On an upright gearbox shaft, a gear has to stand a fixed 35.75 mm above the inner ring of a taper roller bearing. The shaft between them is 29.2 mm thick, but swells to 30.03 mm over the last 2 mm above the bearing. The gear's hub has a 28 mm bore and is 48 mm across. The gear is heated to 150 °C and lowered until it meets whatever sets its height. Afterwards its thrust, up to 400 N, passes down to the bearing's inner ring. All of it turns in oil, inside a bore of 62 mm; 400 gearboxes a year.

A plain sleeve round the shaft sets the height and passes on the thrust. Its length of 35.75 mm is the size that matters most, since it places the gear in its mesh, and turning from bar gives it along with two square ends.

The bore is 30 mm. It clears the shaft by 0.4 mm a side, and a 0.3 mm chamfer lets it over the swelling by the bearing. Where the chamfer ends, the shaft is still 29.9 mm thick, which leaves 0.05 mm a side; so the bore needs a tolerance of +0.2/0, as a tighter one could hang on the swelling and hold the gear too high. At 38 mm outside, the wall is 4 mm: it stands well under the 48 mm hub and stays on the bearing's inner ring, clear of the rollers. The section is π x (19² - 15²) = 427 mm², so 400 N makes less than 1 MPa. Free-cutting steel 11SMnPb30 is ample, and in oil it needs no coating.

The model, in CadQuery:

```python
"""Gear spacer.

z runs up the shaft's axis from the floor under the machine: the bearing's inner ring ends at z = 235.25, and the gear's hub begins at z = 271.
"""

import cadquery as cq

BEARINGS = {"6005": (25, 47, 12, 32), "6205": (25, 52, 15, 33.6),
            "30204": (20, 47, 15.25, 32), "30206": (30, 62, 17.25, 50), "30207": (35, 72, 18.25, 52)}  # bore, outside, width, inner ring
LOW_BEARING_Z = 218
GEAR_HUB_Z0 = 271

LOW_BEARING_TOP = LOW_BEARING_Z + BEARINGS["30206"][2]

spacer = (
    cq.Workplane("XY", origin=(0, 0, LOW_BEARING_TOP))
    .circle(19)
    .circle(15)
    .extrude(GEAR_HUB_Z0 - LOW_BEARING_TOP)
    .faces("<Z or >Z")
    .edges()
    .chamfer(0.3)
)

result = spacer
```
